Under the sleeper's head, an adjustable bed has a short hinged section that needs its frame. Measured from the neck hinge's axis, it may reach 330 mm toward the head, between frame sides whose inner faces are 430 mm either side of the middle. Its sides follow the rails of the back section, which are 20 mm wide and centred at 415 mm. The hinge halves butt on its ends 21 mm from the axis, each with a tongue 6 mm thick and 22 mm high that reaches 12 mm inside. Slat holders snap in from above at 90 and 210 mm, with 8 mm pegs whose neck is 2.6 mm long. Lifting lugs are welded to the inner faces up to 162 mm. A 1200 N user may sit on the far end, even at one side. We build 4000 a year, and our bender needs a radius of three tube depths.

The far end and both sides are one U of S235 box tube, 30 high, 20 wide and 2 thick, bent twice. The closed end keeps the sides apart, so the section needs no brace. It reaches 305 mm from the axis and is 850 mm wide, which leaves 5 mm to the frame at each side.

A user on the end bends the sides where the lugs stop: 600 N x 133 mm on 1340 mm³ is 60 MPa, or 119 MPa if one side takes it all. The 2 mm wall suits the pegs too, since their 2.6 mm neck leaves room for paint and burr. The bore is 16 x 26 mm and takes the hinge tongues.

The bends have a 60 mm centreline radius and start at 235 mm, clear of the last peg holes. Those are 8.5 mm, drilled through the top wall only.

CAD program (FreeCAD, mm):

```python
"""Head hoop."""

import math

import FreeCAD as App
import Part
from FreeCAD import Vector

TUBE_W, WALL, CORNER_R = 20, 2, 3
BEND_R = 60
DECK_H = 30
DECK_Y = 415
SPAN = {"calf": 495, "thigh": 305, "seat": 320, "back": 390, "head": 305}
HOLDERS = {"calf": (85, 230, 375), "thigh": (75, 230), "seat": (100, 220), "back": (70, 195, 320), "head": (90, 210)}
SHOULDER = 21
PEG_HOLE = 8.5


def hoop(h, y, start, end):
    """A flat U, open toward -x; end is its outside."""
    x = end - TUBE_W / 2
    bend = x - BEND_R
    side = y - BEND_R
    d = BEND_R * math.sqrt(0.5)
    path = Part.Wire([
        Part.LineSegment(Vector(start, -y, 0), Vector(bend, -y, 0)).toShape(),
        Part.Arc(Vector(bend, -y, 0), Vector(bend + d, -side - d, 0), Vector(x, -side, 0)).toShape(),
        Part.LineSegment(Vector(x, -side, 0), Vector(x, side, 0)).toShape(),
        Part.Arc(Vector(x, side, 0), Vector(bend + d, side + d, 0), Vector(bend, y, 0)).toShape(),
        Part.LineSegment(Vector(bend, y, 0), Vector(start, y, 0)).toShape(),
    ])

    # rectangle through the centres of the corner radii
    a = TUBE_W / 2 - CORNER_R
    b = h / 2 - CORNER_R
    core = Part.Face(Part.makePolygon([
        Vector(start, -y - a, -b),
        Vector(start, -y + a, -b),
        Vector(start, -y + a, b),
        Vector(start, -y - a, b),
        Vector(start, -y - a, -b),
    ]))

    def bar(inset):
        section = core.makeOffset2D(CORNER_R - inset).Faces[0].OuterWire
        return path.makePipeShell([section], True, False)

    return bar(0).cut(bar(WALL))


name = "head"
blank = hoop(DECK_H, DECK_Y, SHOULDER, SPAN[name])

# slat-holder pegs
peg_holes = [
    Part.makeCylinder(PEG_HOLE / 2, DECK_H / 2, Vector(x, y, 0))
    for x in HOLDERS[name]
    for y in (-DECK_Y, DECK_Y)
]

result = blank.cut(peg_holes).removeSplitter()
Part.show(result)
```
